On a crankshaft turning at 3,000 rpm, a disc orbits with an unbalance of 490 g mm, and this part must cancel it from the opposite side. It sits on a 30 mm collar that runs 5.2 mm forward from a small shoulder and has a flat 14.4 mm from the axis on the crank's side; fixed parts lie 0.5 mm behind the shoulder, an orbiting bearing 5.5 mm in front of it, and a fixed wall 30.5 mm from the axis all round. It runs in grease, must keep its angle to the crank, and is needed 2,000 times a year.

The room is shallow, so the weight has to come from radius and density: steel, as a half disc. Its outer radius of 29.5 mm leaves 1 mm to the wall. With a hub of 18.5 mm radius and 4.8 mm of thickness, the half disc gives 2/3 × (29.5³ − 18.5³) × 4.8 × 0.00785 = 486 g mm.

The outline is cut from plate. The faces are then machined, because only 0.7 mm is left to the orbiting bearing, and the bore is finished to 30 mm. A chamfer on the bore's rear edge clears the root of the shoulder.

An M3 set screw through the hub bears on the collar's flat and fixes the angle. At full speed the weight pulls outward with 48 N, away from the crank, and that presses the screw harder onto its flat.

CAD program (FreeCAD, mm):

```python
"""Counterweight. z = 0 is its front face, toward the orbiting bearing; its rear face, at z = 4.8, lies on the shoulder. The crank's side is +x."""

import math

import FreeCAD as App
import Part
from FreeCAD import Vector

LEAD_IN = 0.5
COLLAR_D = 30
WEIGHT_R, WEIGHT_HUB_R, WEIGHT_T, WEIGHT_SCREW = 29.5, 18.5, 4.8, (3, 5)  # 490 g mm, as much as all that orbits; faced, to run clear of the crank bearing


def weight_outline():
    r = 2.5  # corner radius
    d = r / math.sqrt(2)
    hub_ends, rim_ends, corners = [], [], []
    for side in (-1, 1):
        # centres of the roundings at the hub and at the rim
        hub = Vector(r, side * math.sqrt((WEIGHT_HUB_R + r) ** 2 - r ** 2), 0)
        rim = Vector(-r, side * math.sqrt((WEIGHT_R - r) ** 2 - r ** 2), 0)
        hub_end = hub * (WEIGHT_HUB_R / (WEIGHT_HUB_R + r))
        rim_end = rim * (WEIGHT_R / (WEIGHT_R - r))
        a, b = Vector(0, hub.y, 0), Vector(0, rim.y, 0)
        corners.append([
            Part.Arc(hub_end, hub + Vector(-d, -side * d, 0), a).toShape(),
            Part.LineSegment(a, b).toShape(),
            Part.Arc(b, rim + Vector(d, side * d, 0), rim_end).toShape(),
        ])
        hub_ends.append(hub_end)
        rim_ends.append(rim_end)
    hub_arc = Part.Arc(hub_ends[0], Vector(WEIGHT_HUB_R, 0, 0), hub_ends[1]).toShape()
    rim_arc = Part.Arc(rim_ends[1], Vector(-WEIGHT_R, 0, 0), rim_ends[0]).toShape()
    return Part.Face(Part.Wire([hub_arc] + corners[1] + [rim_arc] + corners[0][::-1]))


weight = weight_outline().extrude(Vector(0, 0, WEIGHT_T))
weight = weight.cut(Part.makeCylinder(COLLAR_D / 2, WEIGHT_T + 2, Vector(0, 0, -1)))
weight = weight.cut(Part.makeCone(COLLAR_D / 2, COLLAR_D / 2 + LEAD_IN, LEAD_IN, Vector(0, 0, WEIGHT_T - LEAD_IN)))
weight = weight.cut(Part.makeCylinder(WEIGHT_SCREW[0] / 2, WEIGHT_HUB_R / 2 + 1, Vector(WEIGHT_HUB_R / 2, 0, WEIGHT_T / 2), Vector(1, 0, 0)))

result = weight
Part.show(result)
```
